Datum: robot's centre on the floor, z up, front −x; mm.
- Job: closes a robot vacuum's body; carries scanner, buttons and top plate; holds the pull-out box.
- Chassis: 3.2 holes in tubes ending at z 42: (−100, ±60), (−56, −25), (50, ±146). Front wall: top z 47, radius 168.
- Scanner: 64 across, its motor out to y −66; base z 67, holes (±28, −24), (±28, 26); reaches down to z 54.7.
- Scanner cover: seats z 69, (±28, −44), (±24, 42); takes 50 N.
- Top plate: underside z 76.6; hooks at (135, 0), (56, ±120), (−100, ±84) catch at z 66.
- Button board: top z 66.6, holes x −136, −106, −76.
- Buttons: x −122 and −90; flanges 27.4 and 21.4 across, down to z 73.65 when pressed; stems 2.8.
- Main board: z 56–57.6, ahead of x −64; 9 holes at (−100, ±60) pass the shell's tubes; scanner and buttons plug in at (−64, −10) and (−64, 7.5).
- Wheel housings: reach z 71.3 within x −27 to 37, y ±105 to ±140.
- Bumper: flange z 74.3–76, windows for 4.4 pegs at (−132.5, ±69), (−38, ±146). Its rim, radius 174, crest z 81, continues behind x 13.
- Box: top z 59.6; latch pivot (130, z 55.6), hook at x 156, z 60–61.8.
- Roller housing: stop at (0, −20), z 48.9.
- 30,000 a year.

One piece has to place the scanner, bumper, top plate and box latch relative to each other, so I mould it in ABS and let every seat grow from one deck.

- The deck is 2.4 mm thick, from z 71.6 to 74. A well with its floor at z 54.5 takes the scanner, whose lowest point is z 54.7.
- Crossed ribs run down from the deck. They stiffen it behind the well, and those along the robot end at z 60, where they guide the box 0.4 mm above its lid.
- Five tubes reach down to the chassis and take screws from below, so none shows on top.
- The latch catch leans 12 degrees. A pull on the box then acts along the line to the latch's pivot and doesn't turn it open.
- Two ring-shaped ribs carry the top plate at z 76.6. The bumper's pegs stop 0.3 mm below it.
- In front the wall steps in to the chassis's radius and leaves the outside to the bumper. The mould's parting steps with it, from front skirt to rear rim.

CAD program (build123d, mm):

```python
"""Upper shell."""

from functools import cache
from math import radians, sin, sqrt, tan
from build123d import *

DRAFT = 0.6
WALL = 2
SIDES = (-1, 1)  # left, right
PILOT = 2.3
BOSS = 6.4
SMALL_PILOT = 1.75
SMALL_BOSS = 5.2
BODY_R = 174
SEAM_Z = 60
LEDGE_Z = 76
HEIGHT = 100
LEDGE_R, CREST_R, CREST_Z = 163, 169, 82
SIDE_WALL = 2.4
RIM_X, GAP_SLANT = 13, 4  # the rear rim starts here
PLATE_R, PLATE_Z = 157, 76.6
BUTTONS = {"power": (-122, 28), "home": (-90, 22)}  # x, ring diameter
CHASSIS_R = 168.5
CHASSIS_Z = 47
SHELL_SCREWS, TUBE_Z = [(-100, -60), (-100, 60), (-56, -25), (50, -146), (50, 146)], 42
BOARD_T = 1.6
DECK_Z, DECK_TOP = 71.6, 74
WELL_X, WELL_Y, WELL_Z = 36, (-70, 50), 54.5
LIDAR_Z = 67
LIDAR_SCREWS = [(s * x, y) for x, y in ((28, -24), (28, 26)) for s in SIDES]
CUP_Z = 69
SERVICE_X, SERVICE_Y, SERVICE_Z = -68, 19, 57  # through this opening lidar and buttons are plugged in, when the shell is on
RIB_X, RIB_Y, RIB_R = (60, 85, 110), (15, 45, 75, 100), 152
TURRET_SCREWS = [(s * x, y) for x, y in ((28, -44), (24, 42)) for s in SIDES]
HOOK_Z, HOOKS = 66, [((135, 0), 0), *[((56, s * 120), s * 90) for s in SIDES], *[((-100, s * 84), 180) for s in SIDES]]  # place, way of the barb
PEG_D = 4.4
BUMPER_PEGS = [(-x, s * y) for x, y in ((132.5, 69), (38, 146)) for s in SIDES]
KEY_Z = 65
KEY_SCREWS = [(-136, 0), (-106, 0), (-76, 0)]
KEY_WELL_Z = 73.1
ROLLER_R = 20
TUNNEL_R = 21.5
FLOAT_X = -44
FLOAT = 7
LATCH_X = 156
LATCH_Y = 12
LATCH_HOOK = 1.8
LATCH_LEAN = 12
THUMB_Z = 67.5


def fall(depth):
    """How far a drafted face falls away over that depth."""
    return depth * tan(radians(DRAFT))


def outline(*corners):
    """A flat face through corners (x, y) or (x, y, radius)."""
    if sum(a[0] * b[1] - b[0] * a[1] for a, b in zip(corners, corners[1:] + corners[:1])) < 0:
        corners = corners[::-1]
    face = Face(Wire.make_polygon([(c[0], c[1], 0) for c in corners]))
    for x, y, r in (c for c in corners if len(c) > 2 and c[2]):
        face = face.fillet_2d(r, [face.vertices().sort_by_distance((x, y, 0))[0]])
    return face


def rect(x0, x1, y0, y1, r=0):
    return outline((x0, y0, r), (x1, y0, r), (x1, y1, r), (x0, y1, r))


def pad(face, z0, z1, draft=DRAFT):
    """An extrusion that has the face's size at z0 and narrows toward z1."""
    face = face if face.normal_at().Z > 0 else -face
    way = (0, 0, abs(z1 - z0))
    solid = Solid.extrude_taper(face, way, draft) if draft else Solid.extrude(face, way)
    return (solid if z1 > z0 else solid.mirror(Plane.XY)).translate((0, 0, z0))


def block(x0, x1, y0, y1, z0, z1, r=0, draft=DRAFT):
    return pad(rect(x0, x1, y0, y1, r), z0, z1, draft)


def brick(x0, x1, y0, y1, z0, z1, r=0):
    return block(x0, x1, y0, y1, z0, z1, r, 0)


def pin(d, z0, z1, at=(0, 0), draft=DRAFT):
    """A round boss or hole of diameter d at z0 that narrows toward z1."""
    plane, h = Plane((*at, z0), (1, 0, 0), (0, 0, 1 if z1 > z0 else -1)), abs(z1 - z0)
    return Solid.make_cone(d / 2, d / 2 - h * tan(radians(draft)), h, plane) if draft else Solid.make_cylinder(d / 2, h, plane)


def rod(d, z0, z1, at=(0, 0)):
    return pin(d, z0, z1, at, 0)


def turned(*section, start=0, end=360):
    """A revolve about z of the section (r, z) or (r, z, radius)."""
    return Solid.revolve(Plane.XZ * outline(*section), end - start, Axis.Z).rotate(Axis.Z, start)


def spun(solid, angle):
    return solid.rotate(Axis.Z, angle)


def behind(x):
    """All that lies behind the seam that crosses the rim at x. Toward the top plate the seam slants forward."""
    half = [(x - GAP_SLANT, PLATE_R), (x, CREST_R), (x, 300), (300, 300)]
    return pad(outline(*half, *[(u, -v) for u, v in half[::-1]]), SEAM_Z - 50, HEIGHT).translate((-fall(50), 0, 0))


def cut(solids):
    add(solids, mode=Mode.SUBTRACT)


def at_hooks(solid):
    return [Pos(*p) * spun(solid, angle) for p, angle in HOOKS]


def rim_section(foot):
    """Outer and inner line of the raised rim, from the seam to the ledge."""
    return ([(BODY_R - 0.15, foot), (BODY_R - 1, 73, 30), (CREST_R + 1.3, CREST_Z + 1.2, 2.6), (LEDGE_R, LEDGE_Z)],
            [(LEDGE_R + 0.6, DECK_TOP + 0.3), (CREST_R - 0.8, 78.2), (CREST_R - 0.1, 78.2), (BODY_R - 3.2, 72.5)])


def shell_pockets():
    """What opens upward in the upper shell."""
    return [block(-WELL_X, WELL_X, *WELL_Y, DECK_TOP + 0.5, WELL_Z, 8), *[pin(4.6, LEDGE_Z + 0.5, TUBE_Z + 9.5, p) for p in SHELL_SCREWS],
            *at_hooks(block(-3, 0.15, -5.5, 5.5, DECK_TOP + 0.5, HOOK_Z)), *[pin(d + 0.2, DECK_TOP + 0.5, KEY_WELL_Z, (x, 0)) for x, d in BUTTONS.values()],
            block(SERVICE_X, 4 - WELL_X, -SERVICE_Y, SERVICE_Y, DECK_TOP + 0.5, SERVICE_Z, 3)]


def thumb_notch():
    """In the rear rim, over the box's latch."""
    return block(BODY_R - 6, BODY_R + 20, -LATCH_Y - 0.4, LATCH_Y + 0.4, SEAM_Z - 1, THUMB_Z) & Plane.YZ * brick(-LATCH_Y - 0.5, LATCH_Y + 0.5, 0, THUMB_Z, 0, 200, 5)


@cache
def make_upper_shell():
    outer, inner = rim_section(SEAM_Z)
    under, skirt = DECK_Z + 1, CHASSIS_R - 0.3
    with BuildPart() as shell:
        add(turned((0, DECK_Z), (skirt - 2.4, DECK_Z), (skirt - 2.1, CHASSIS_Z), (skirt, CHASSIS_Z), (skirt - 0.3, DECK_TOP, 1), (0, DECK_TOP)) - behind(RIM_X))
        add(turned((0, DECK_Z), (155, DECK_Z), (157, DECK_TOP + 0.3), *inner, (BODY_R - SIDE_WALL, SEAM_Z), *outer, (154, LEDGE_Z), (153, DECK_TOP), (0, DECK_TOP)) & behind(RIM_X))
        # lidar well, screw tubes, catches for the top plate and the box
        add([block(-WELL_X - WALL, WELL_X + WALL, WELL_Y[0] - WALL, WELL_Y[1] + WALL, under, WELL_Z - WALL, 10), *[pin(7.6, under, TUBE_Z, p) for p in SHELL_SCREWS],
             *at_hooks(block(-4.5, 1.7, -7, 7, under, HOOK_Z)), *[pin(SMALL_BOSS, under, KEY_Z + BOARD_T, p) for p in KEY_SCREWS]])
        lean = (LATCH_HOOK + 0.3) * tan(radians(LATCH_LEAN))
        catch = outline((LATCH_X, SEAM_Z), (LATCH_X + 2, SEAM_Z), (LATCH_X + 2.2, DECK_TOP + 1), (LATCH_X - lean - 0.15, DECK_TOP + 1), (LATCH_X - lean, SEAM_Z + LATCH_HOOK + 0.3))
        add(Plane.XZ * pad(catch, -13, 13, 0) & block(150, 165, -LATCH_Y, LATCH_Y, DECK_TOP + 1, SEAM_Z))
        cut(thumb_notch())
        # ribs that stiffen the deck and guide the box
        add([block(RIB_X[0] - 0.8, sqrt(RIB_R ** 2 - y ** 2), s * y - 0.8, s * y + 0.8, under, SEAM_Z) for y in RIB_Y for s in SIDES]
            + [block(x - 0.75, x + 0.75, -RIB_Y[-1], RIB_Y[-1], under, SEAM_Z + 1) for x in RIB_X])
        rest = ROLLER_R + (TUNNEL_R + WALL) - FLOAT_X * sin(radians(FLOAT))
        add(block(-10, 10, -21, -19, WELL_Z - 1, rest))  # upper stop of the roller housing
        cut(shell_pockets())
        add([pin(BOSS, WELL_Z - 1, z, p) for points, z in ((LIDAR_SCREWS, LIDAR_Z), (TURRET_SCREWS, CUP_Z)) for p in points])
        cut([pin(PILOT + 0.08, z, WELL_Z, p) for points, z in ((LIDAR_SCREWS, LIDAR_Z), (TURRET_SCREWS, CUP_Z)) for p in points]
            + [pin(PILOT + 0.08, TUBE_Z, TUBE_Z + 8, p) for p in SHELL_SCREWS] + [pin(SMALL_PILOT + 0.05, KEY_Z + BOARD_T, under, p) for p in KEY_SCREWS]
            + [rod(12, DECK_Z - 1, DECK_TOP + 1, (x, 0)) for x, _ in BUTTONS.values()])
        # ribs that carry the top plate, and the bumper's stop pegs
        add([turned((r - 0.8, under), (r + 0.8, under), (r + 0.7, PLATE_Z), (r - 0.7, PLATE_Z), start=a0, end=a1) for r, a0, a1 in ((138.5, -175, 175), (95, -165, 165))])
        add([pin(PEG_D, under, PLATE_Z - 0.3, p) for p in BUMPER_PEGS])
    return shell.part


result = make_upper_shell()
```
